Before any phase of our plug-in unit touches the busway, its steel box must already be earthed. This part makes that first touch, on a bared patch of the busway's housing.

It rivets to the outside of the box's painted steel back with two 5 mm rivets, 20 mm apart in line. The housing approaches square to that face and stops 12 mm from it. The phase contacts touch when 13 mm of travel is left; earth must touch at least 5 mm sooner, and keep pressing until the unit is home.

Full fault current goes through the clamps, not through this part. It must spring back each time the unit is taken off.

Room: a strip 70 mm wide, reaching 310 mm from the rivets along the housing. Indoors, 40 °C. 500 a year.

The contact must start early and then give way by at least 18 mm without taking a set. A long, thin leaf does this with no separate spring.

I cut it from hard chromium copper strip, 2 x 40 mm, bend it and tin it. Its flat end, 47 x 40 mm, must sit on bare steel, as paint could cut off the earth. I ask the back's designer to mask a patch round the rivets, 51 mm along the finger and 44 mm across, before the box is painted. That is 2 mm past the flat end on every side, as paint under its edges would hold it off the steel. The leaf slopes away from the back until it stands 35 mm off, so it meets the housing 23 mm before home, 10 mm ahead of the phases.

The free leaf is 185 mm long. Pushed back 23 mm, its root sees 3 x 125 000 x 2 x 23 / (2 x 185²) = 250 MPa. Hard pure copper would be about at its yield there; chromium copper stays elastic and still conducts well. Half the length would mean four times the stress. The contact force comes to 250 x 26.7 mm³ / 185 mm = 36 N.

The last 18 mm turns back toward the box, so that a smooth bend slides on the housing as the leaf flattens, and not a cut edge.

The model, in build123d:

```python
"""Earth finger. Drawn free, with the box's back at z = 0 and the busway below. It meets the busway's housing before the phase contacts touch, and is then bent back by 23; fault current goes through the clamps.
Its flat end sits on a patch of the back that is masked from paint."""

from build123d import *

FINGER_T = 2
FINGER_RIVETS = [(0, 10), (0, 30)]
DOWN = (Align.CENTER, Align.CENTER, Align.MAX)
CUT = Mode.SUBTRACT


def bent(points, t, r, width):
    """A strip, bent along a centre line in the XZ plane."""
    with BuildSketch(Plane.XZ) as section:
        with BuildLine():
            FilletPolyline(*points, radius=r + t / 2)
        trace(line_width=t)
    extrude(section.sketch, width / 2, dir=(0, 1, 0), both=True)


def drill(d, points, top, depth):
    with Locations(*[(x, y, top) for x, y in points]):
        Cylinder(d / 2, depth, align=DOWN, mode=CUT)


with BuildPart() as finger:
    bent([(42, -FINGER_T / 2), (-5, -FINGER_T / 2), (-190, -34), (-208, -28)], FINGER_T, 2 * FINGER_T, 40)
    drill(5.2, [(y, x) for x, y in FINGER_RIVETS], 0, FINGER_T)

result = finger.part
```
